Mortar at 20 bar flows down through this rotating part to a steered nozzle tip, even when the outlet is blocked; it turns at up to 120 rpm with 24 N·m. Heights count from the print head's base plate: 50 mm bearings at −10 to 0 and 66 to 82 mm, seal lips for 50 mm just outside them, a keyed gear of 50 mm bore at 44 to 66 mm, and at 105 mm the seat of a rotary union with a 32 mm passage and an M42×1.5 thread. The tip, with a bore of 49.9 mm that narrows to 45, slides on from below as far as −239 mm, must seal, keep its direction and come off for cleaning; 1,000 a year are made.

Wet mortar is alkaline and gritty, so I turn the pipe from stainless hollow bar, with a straight 32 mm bore that offers no ledge for mortar to set on. The wall is 9 mm over most of its length, which leaves metal to wear.

A collar 57 mm across, from 0 to 44 mm, does two jobs. Pressure pushes the pipe down with about 3 kN, and the collar rests on the lower bearing; on top it seats the gear. The keyseat is 5 mm wide and 3 deep.

At the bottom the pipe steps to 45 mm with an O-ring groove. Two blind holes take dog-point screws, which hold the tip and fix its direction. Blocked, the tip is pushed off with 2 × 1,590 = 3.2 kN, or 67 MPa across two 5.5 mm points. The holes stop 4 mm short of the bore. A third small hole is for zeroing.

The model, in CadQuery:

```python
"""Nozzle pipe."""

import math
import cadquery as cq

KEY_WIDE, KEY_DEPTH = 5, 3  # DIN 6885: width, depth in the shaft; a smaller key than the standard's, to spare the tube's wall
O_GROOVE = (3.2, 2.8)  # for a 2 mm cord: how far under the bore's diameter, and how wide
LEAD = 0.5
FIT = 0.06
TIGHT = 0.02

NOZZLE_KEYS = [(55, 16)]
UNION_THREAD = 42
UNION_SEAT = 105
TIP_FLOOR = -239
TIP_SEAL = (45, -234.5)
TIP_LOCK = -221.5
DOG_SCREW, DOG_FLOOR = (16, 5.5, 4.3), 21  # ISO 4028 M8: length, and its point's diameter and length; the radius that it bottoms on

TIP = TIP_SEAL[0] - FIT
SEAT = 50 + TIGHT

# (diameter, z), with a lead-in chamfer on every square outside corner
OUTSIDE = [
    (TIP - 2 * LEAD, TIP_FLOOR), (TIP, TIP_FLOOR + LEAD), (TIP, -227.5),
    (49.8 - 2 * LEAD, -227.5), (49.8, -227.5 + LEAD), (49.8, -20),
    (SEAT, -18), (SEAT, 0),
    (57 - 2 * LEAD, 0), (57, LEAD), (57, 44 - LEAD), (57 - 2 * LEAD, 44),
    (SEAT, 44), (SEAT, UNION_SEAT - LEAD), (SEAT - 2 * LEAD, UNION_SEAT),
    (UNION_THREAD, UNION_SEAT), (UNION_THREAD, 133 - LEAD), (UNION_THREAD - 2 * LEAD, 133),
]
INSIDE = [(32 + 2 * LEAD, TIP_FLOOR), (32, TIP_FLOOR + LEAD), (32, 133 - LEAD), (32 + 2 * LEAD, 133)]


def turn(outside, inside):
    """Revolves a turned piece about z, from its outside and its bore as (diameter, z)."""
    points = [(d / 2, z) for d, z in [*outside, *reversed(inside)]]
    return cq.Workplane("XZ").polyline(points).close().revolve(360, (0, 0), (0, 1))


def drilled(z, d, floor, tip_d):
    """A drilled hole from the +Y side, down to a floor with a drill's tip below it."""
    points = [(0, 26), (d / 2, 26), (d / 2, floor)]
    if tip_d < d:
        points.append((tip_d / 2, floor))
    points.append((0, floor - tip_d / 2 * math.tan(math.radians(20))))
    return cq.Workplane("XY", origin=(0, 0, z)).polyline(points).close().revolve(360, (0, 0), (0, 1))


pipe = turn(OUTSIDE, INSIDE)

# O-ring groove
bore, z = TIP_SEAL
low, high = z - O_GROOVE[1] / 2, z + O_GROOVE[1] / 2
pipe = pipe.cut(turn([(bore, low), (bore, high)], [(bore - O_GROOVE[0], low), (bore - O_GROOVE[0], high)]))

# Keyseats
for z, long in NOZZLE_KEYS:
    pipe = pipe.cut(
        cq.Workplane("YZ", origin=(25 - KEY_DEPTH, 0, z)).slot2D(long, KEY_WIDE, 90).extrude(KEY_DEPTH + 1)
    )

# Holes for the dog screws that lock the tip
lock = drilled(TIP_LOCK, DOG_SCREW[1] + 0.1, DOG_FLOOR, DOG_SCREW[1] + 0.1)
pipe = pipe.cut(lock).cut(lock.mirror("XZ"))

# A reamed hole for one pin of a two-pin gauge; the other pin enters the print head's base plate
# when the pipe stands at its zero, and the motor's encoder is set there.
pipe = pipe.cut(drilled(-45, 6, 25 - 4, 6 - 0.3))

result = pipe
```
